The middle rocker of a three-pole breaker needs a pin that does two jobs: it takes the hook of the opening spring, and it swings the pawl that locks the truck. One per breaker, 500 a year.

Measured from the rocker's middle plane:

- Two rocker plates, 6 mm thick, with inner faces at 15.5 mm on either side and 12 mm holes.
- The spring's hook, 7 mm wire, at 0. It pulls across the pin with 1.4 kN when the breaker is closed and must not wander sideways.
- The pawl, 8 mm thick, centred at 60 mm on one side, with a 12.2 mm hole. Its own pivot holds it endwise and takes the truck's thrust; this pin only moves it.
- A fixed rib from 28 to 34 mm on that side, with an opening 25 mm wide and 40 mm high for the pin.

The rocker swings 10° at each operation. The pin goes in from the side and must come out again for service.

A single straight pin serves both spring and pawl. It is turned from 14 mm 42CrMo4 bar, 11.95 mm in diameter so that it slides into the rocker plates, and 92 mm long.

A rounded neck in the middle, 1.4 mm deep, keeps the hook in place. It leaves 9.2 mm, and this is the weakest loaded section. With the plates' middles 37 mm apart, the spring bends it with 1400 × 37 / 4 = 13 N m, or about 170 MPa. That is why I use an alloy steel rather than mild steel.

Circlips outside the two rocker plates, 43 mm apart, hold the pin and let it be drawn for service. On the pawl's side the pin runs on through the rib and ends 3 mm beyond the pawl. It needs no circlip there, because the pawl is held endwise on its own pivot.

The model, in CadQuery:

```python
"""Long hook pin. The middle rocker's; its end swings the racking pawl."""

import cadquery as cq

SIDES = (-1, 1)
RUN = 0.05  # a running fit comes off the shaft
ROCKER_X = 15.5
ROCKER_T = 6
ROCKER_OUT = ROCKER_X + ROCKER_T
HOOK_PIN_D = 12
GUIDE_BAR_X = 60
DOG_T = 8
OPENING_SPRING = (36, 7, 28, -25)
NECK_DEPTH = 0.2  # of the groove in which a heavy hook lies, in wires


def shaft(d, start, end, edge=0.5):
    return (
        cq.Workplane("XY", origin=(0, 0, start))
        .circle(d / 2)
        .extrude(end - start)
        .faces("<Z or >Z")
        .edges()
        .chamfer(edge)
    )


CIRCLIP = {8: (7.6, 0.8, 1.5, 3.2), 10: (9.6, 1, 1.8, 3.3), 12: (11.5, 1, 1.8, 3.3), 16: (15.2, 1, 2.2, 3.7), 20: (19, 1.2, 2.6, 4), 30: (28.6, 1.5, 3.5, 5)}  # DIN 471: groove, thickness, width, lug


def clip_groove(d, face, way=1):
    """The ring to cut for a circlip that lies beyond a face."""
    groove, thickness = CIRCLIP[d][:2]
    return (
        cq.Workplane("XY", origin=(0, 0, face))
        .circle((d + 1) / 2)
        .circle(groove / 2)
        .extrude(way * (thickness + 0.1))
    )


def hook_neck(d, z, wire):
    groove = 0.55 * wire
    return (
        cq.Workplane("XZ")
        .moveTo(d / 2 - NECK_DEPTH * wire + groove, z)
        .circle(groove)
        .revolve(360, (0, 0), (0, 1))
    )


pin = shaft(HOOK_PIN_D - RUN, -ROCKER_OUT - 3.5, GUIDE_BAR_X + DOG_T / 2 + 3)
for s in SIDES:
    pin = pin.cut(clip_groove(HOOK_PIN_D, s * ROCKER_OUT, s))
pin = pin.cut(hook_neck(HOOK_PIN_D, 0, OPENING_SPRING[1]))

result = pin
```
